Water drips from the cooling coil of a window air conditioner, up to about 1 litre an hour. This piece catches it and leads it to the rear compartment. Datum: the pan's flat floor, the inside of its front wall (y = 0) and the unit's centreline (x = 0, positive to the right).

- The coil's fins span x = -105 to 180 and y = 6 to 42. Its bare tube bends reach x = -136 and 197, and drip too. Its end plates end 11 mm above the floor.
- A fan cover stands at y = 60. Right of x = 184 it leaves the lowest 11 mm open.
- A steel bulkhead stands at y = 145 to 146.5, with a notch from x = 184.7 to 203.3, 12 mm high.
- The pan's side walls are at x = ±210.
- The pan's overflow, a 10 mm hole in its rear wall, begins 5 mm above the floor.

It lies on the floor and carries only water and part of the coil's 1 kg. Quantity: 200,000 a year.

The bends drip as well as the fins, so the tray runs from x = -143 to 203, 6 to 7 mm past them at each end. It is 57 mm from front to back, which fills the space before the fan cover, and 11 mm high, so that the coil's end plates stand on its rim.

At the right a gutter 18 mm wide runs back through the bulkhead's notch with 0.3 mm at each side. Its open end lies 6.5 mm beyond the sheet, so the water falls into the rear compartment and doesn't run back along the steel.

I mould it in HIPS, which water doesn't harm, with even 2 mm walls and 1.5° of draft toward the floor. The floor is flat and lies below the pan's overflow, so up to 3 mm of water stays in it when the unit stops.

The part in CadQuery (millimetres):

```python
"""Drain tray.

It stands on z = 0, the pan's floor. Here y = 0 lies 25 mm in front of the inside of the pan's front wall.
"""

import cadquery as cq

GAP = 0.8
DRAFT = 1.5
STEEL = 1
PAN_Z = 30
FLOOR = PAN_Z + STEEL
EVAP_Z = 42
PLATE_Y = 85
TRAY_X, TRAY_Y, TRAY_WALL, GUTTER_X, GUTTER_END = (-143, 203), (27.6, PLATE_Y - GAP), 2, 185, 178


def inset(span, by):
    return span[0] + by, span[1] - by


def rect(us, vs, r=0):
    """Sketches a rectangle over two spans."""
    size = abs(us[1] - us[0]), abs(vs[1] - vs[0])
    sketch = cq.Sketch().push([(sum(us) / 2, sum(vs) / 2)]).rect(*size).reset()
    return sketch.vertices().fillet(r).reset() if r else sketch


def tray_body(wall):
    """The tray and its gutter, less a wall; the gutter's end stays open."""
    top = cq.Workplane("XY", origin=(0, 0, EVAP_Z - FLOOR))
    depth = FLOOR + wall - EVAP_Z
    pan = top.placeSketch(
        rect(inset(TRAY_X, wall), inset(TRAY_Y, wall), 5 - wall)
    ).extrude(depth, taper=DRAFT)
    gutter = top.placeSketch(
        rect(inset((GUTTER_X, TRAY_X[1]), wall), (TRAY_Y[0] + 10, GUTTER_END + wall))
    ).extrude(depth, taper=DRAFT)
    return pan.union(gutter)


result = tray_body(0).cut(tray_body(TRAY_WALL))
```
